A busway section has a frame of two side members, which press its conductors together and bolt to the next section. This is the one at +y. Datum: x from the closed end, y from the mid-plane, z from the conductors' axis; mm.

- The lined stack has its face at y = 14.25. M6 clamp bolts cross at z = ±32.5, x = 52, 134, 216, 492, 574 and 656. Each upright pair presses on this side through a tie plate of 22 x 84.
- From x = 231 to 477, the conductors and their earth strap spread to y = 50.5. A support under them rests on this part at z = -35, and two cleats 12 thick at z = -38, x = 277.7 and 430.3. A tap-off socket stands on the support and rises through the upper cover; it takes x = 284 to 424, out to y = 50. A hat of 1.52 sheet, welded to this part from x = 203 to 505, closes the side and props the flanges.
- Covers lie on it at z = ±50.5, with M6 screws at y = 25, x = 48, 92, 182, 587 and 631. They end at x = 678; their bends begin at y = 69.5. The end cap's plate takes x = 0 to 1.52 and stops on this part.
- The joint plate lies at y = 64, with M8 bolts at x = 699, z = ±37.5.
- No 1 mm wire may enter at the joint end. Fire: 750 °C.
- 2,000 a year.

One piece has to press, carry and join, so I fold it from one 1.9 sheet of galvanised steel: laser, four bends, welding, powder coat. Steel is weak at 750 °C but still solid, where aluminium has melted.

The web lies on the liner at y = 14.25. Flanges turn outward to y = 68, short of the covers' bends, and give the covers a seat with pilot holes for weld nuts.

Where the conductors spread, I cut the web down to a sill at z = -35 and the upper flange back to y = 50.5. The lower flange stays whole. Two notches in the sill, 12.6 wide and 3 deep, locate the cleats.

Past the covers, the web bends outward and then forward into an ear 96 high, with its outer face at y = 64. Upright slots of 15 x 9 take the M8 bolts and some error in height. The reliefs beside the first bend are slits of 0.8, so the 1 mm wire can't pass.

The part in CadQuery (millimetres):

```python
"""Far channel. Web with outward flanges, cut down to a sill at the tap; past the covers it steps out into the joint ear.

The step is stitch-welded to the ends of both flanges. The seats of the tie plates, and of the covers round each screw, are left bare of powder."""

import cadquery as cq

SHEET = 1.52  # 16 gauge
BEND_R = 1.5
CHANNEL_T = 1.9  # 14 gauge
CHANNEL_R = 1.6
M6_CLEAR = 6.6
HEIGHT = 104
HOUSING_END = 678
COVER_INSIDE = HEIGHT / 2 - SHEET
SCREW_Y = 25
CAP_SCREW_X = 48
COVER_SCREW_X = (92, 182, 587, 631)
SCREW_X = (CAP_SCREW_X, *COVER_SCREW_X)  # the same screws stand underneath
POLES = N, L1, L2, L3, PE = -2, -1, 0, 1, 2  # places in the stack, from near to far
LIVE_T = 4
BAR_T = {pole: LIVE_T / 2 if pole == PE else LIVE_T for pole in POLES}
TAP_X = 354
MICA = 0.3  # tape of 0.15, half-lapped, as wound
SLEEVE = 0.65  # as shrunk onto the taped bar, from a tube of 45 x 0.5
INSULATION = MICA + SLEEVE
STACK_W = sum(t + 2 * INSULATION for t in BAR_T.values())  # its 25 layers scatter by 1.15 either way
CHANNEL_START = SHEET
LINER_T = 0.5
WEB_IN = STACK_W / 2 + LINER_T
WEB_OUT = WEB_IN + CHANNEL_T
WEB_FLAT = 93  # most that may lie against a web, between its bends
SILL_DEPTH = 35  # below the bars' axis
FLANGE_Y = 68  # clear of the covers' bends on the thickest stack
RELIEF = 0.8  # a slit that the 1 mm wire of IP40 can't pass
RELIEF_Y = 22.5
MOUTH_R = 6
MOUTH_H = 100  # the bend fills the flanges' reliefs, which would else open into the joint
WEB_END = HOUSING_END - MOUTH_R - RELIEF
EAR_Y = 64
EAR_END = 713
EAR_H = 96
EAR_R = 1
EAR_SLOT_X = 699
EAR_SLOT_PITCH = 75
EAR_SLOT = (15, 9)  # ISO 273 clearance for M8
BULGE_LENGTH = 250
BULGE_Y = 52
BULGE_FOOT = 26
SOCKET_L = 120
WING = (10, 84)  # reach and width of the socket's wings, under the cover
CLEAT_T = 12
CLEAT_H = 38
CLEAT_PLAY = 0.3
CLEAT_X = SOCKET_L / 2 + WING[0] + CLEAT_PLAY + CLEAT_T / 2
CLEAT_NOTCH = CLEAT_T + 2 * CLEAT_PLAY
TIE_PITCH = 82
TIE_Z = 32.5
BULGE_TIE = (BULGE_LENGTH + BULGE_FOOT) / 2
TIE_X = sorted(TAP_X + side * (BULGE_TIE + n * TIE_PITCH) for side in (-1, 1) for n in range(3))
PILOT_HOLE = 8.1


def tie_places(stations):
    return [(x, z) for z in (-TIE_Z, TIE_Z) for x in stations]


y = WEB_IN + CHANNEL_T / 2
length = HOUSING_END - CHANNEL_START
trough = (
    cq.Workplane("XY", origin=(CHANNEL_START, WEB_OUT, 0))
    .box(length, FLANGE_Y - WEB_OUT, 2 * (COVER_INSIDE - CHANNEL_T), centered=(False, False, True))
    .edges("|X and <Y")
    .fillet(CHANNEL_R)
)
channel = (
    cq.Workplane("XY", origin=(CHANNEL_START, WEB_IN, 0))
    .box(length, FLANGE_Y - WEB_IN, 2 * COVER_INSIDE, centered=(False, False, True))
    .edges("|X and <Y")
    .fillet(CHANNEL_R + CHANNEL_T)
    .cut(trough)
)

# room for the spread bars
bulge = (
    cq.Workplane("XY", origin=(TAP_X, 0, -SILL_DEPTH))
    .box(BULGE_LENGTH - 2 * SHEET, 2 * (BULGE_Y - SHEET), HEIGHT, centered=(True, True, False))
    .edges("|Z")
    .fillet(BEND_R)
)
# notches in the sill for the lower cleats
notches = (
    cq.Workplane("XY", origin=(TAP_X, y, 0))
    .rarray(2 * CLEAT_X, 1, 2, 1)
    .box(CLEAT_NOTCH, CHANNEL_T, 2 * CLEAT_H)
)
# bend relief
relief = (
    cq.Workplane("XY", origin=(HOUSING_END, 0, 0))
    .box(2 * (HOUSING_END - WEB_END), 2 * RELIEF_Y, HEIGHT)
    .edges("|Z")
    .fillet(BEND_R)
)
channel = channel.cut(bulge).cut(notches).cut(relief)

# tongue of the web, the bend at the mouth, and the step out to the ear
tongue = cq.Workplane("XY", origin=(WEB_END + RELIEF / 2, y, 0)).box(RELIEF, CHANNEL_T, WEB_FLAT)
mouth_x, mouth_y = WEB_END + RELIEF, WEB_OUT + MOUTH_R
quadrant = cq.Workplane("XY", origin=(mouth_x, WEB_IN, 0)).box(
    MOUTH_R + CHANNEL_T, MOUTH_R + CHANNEL_T, MOUTH_H, centered=(False, False, True)
)
mouth = (
    cq.Workplane("XY", origin=(mouth_x, mouth_y, 0))
    .circle(MOUTH_R + CHANNEL_T)
    .circle(MOUTH_R)
    .extrude(MOUTH_H / 2, both=True)
    .intersect(quadrant)
)
step_out, ear_in = HOUSING_END + CHANNEL_T, EAR_Y - CHANNEL_T
ear = (
    cq.Workplane("XY")
    .polyline([
        (HOUSING_END, mouth_y),
        (step_out, mouth_y),
        (step_out, ear_in),
        (EAR_END, ear_in),
        (EAR_END, EAR_Y),
        (HOUSING_END, EAR_Y),
    ])
    .close()
    .extrude(EAR_H / 2, both=True)
    .edges("|Z")
    .edges(cq.selectors.NearestToPointSelector((step_out, ear_in, 0)))
    .fillet(CHANNEL_R)
    .edges("|Z")
    .edges(cq.selectors.NearestToPointSelector((HOUSING_END, EAR_Y, 0)))
    .fillet(CHANNEL_R + CHANNEL_T)
    .edges("|Y and >X")
    .fillet(EAR_R)
)
channel = channel.union(tongue).union(mouth).union(ear)

ear_slots = (
    cq.Workplane("XZ")
    .center(EAR_SLOT_X, 0)
    .rarray(1, EAR_SLOT_PITCH, 1, 2)
    .slot2D(*EAR_SLOT, angle=90)
    .extrude(-EAR_Y)
)
tie_holes = cq.Workplane("XZ").pushPoints(tie_places(TIE_X)).circle(M6_CLEAR / 2).extrude(-WEB_OUT)
# seats of the weld nuts
pilot_holes = (
    cq.Workplane("XY")
    .pushPoints([(x, SCREW_Y) for x in SCREW_X])
    .circle(PILOT_HOLE / 2)
    .extrude(HEIGHT / 2, both=True)
)

result = channel.cut(ear_slots).cut(tie_holes).cut(pilot_holes)
```
